The lifting belt of a panel loader ends in a wedge socket, and we need the piece that ties this socket to the machine's frame. Take the axis of the socket's M16 bolt as datum; it lies level and square to the belt.

- The socket's two cheeks stand 52 mm apart and reach 21 mm round the bolt. Its body begins 60 mm from the axis on the belt's side, but between the cheeks the belt, bent round its wedge, comes to 38.5 mm from the axis.
- On the other side, 30 mm from the axis, is the flat face of a mild steel cross bar, 70 mm high and centred on the bolt.
- The belt pulls straight away from that bar with 1.7 kN, and 3.5 kN at the drive's peak. It breaks at 50 kN and should fail before your piece does.
- When the belt goes slack, the socket must droop freely by 15°.

It sits indoors, in dust. We build 60 a year.

This is a short block that a bolt passes through, so I saw it from 50 × 40 mm S235 bar, drill it and weld it to the cross bar. It is painted after welding, with the hole masked.

The 50 mm width leaves 1 mm beside each cheek, which keeps the socket central and lets it swing. The 16.5 mm hole gives the bolt play to turn.

The block is 55 mm long: 30 mm back to the bar and 25 mm toward the belt. Its front corners lie √(25² + 20²) = 32 mm from the axis, and the belt round its wedge comes no nearer than 38.5 mm. That leaves 6.5 mm at any angle, so the droop is free.

Beside the hole, (40 − 16.5) × 50 = 1,175 mm² carries the pull. That is 3 MPa at the drive's peak and 43 MPa at the belt's breaking load, so the belt fails before this block does.

CAD program (OpenSCAD, mm):

```openscad
// Anchor lug.

$fn = 96;

ANCHOR_HOLE = 16.5;
ANCHOR_LUG = [30, 50, 40];  // reach, wide, high
BACK = 25;
eps = 0.01;

reach = ANCHOR_LUG[0];
wide = ANCHOR_LUG[1];
high = ANCHOR_LUG[2];

difference() {
    translate([-BACK, -wide / 2, -high / 2])
        cube([BACK + reach, wide, high]);
    rotate([90, 0, 0])
        cylinder(d = ANCHOR_HOLE, h = wide + 2 * eps, center = true);
}
```
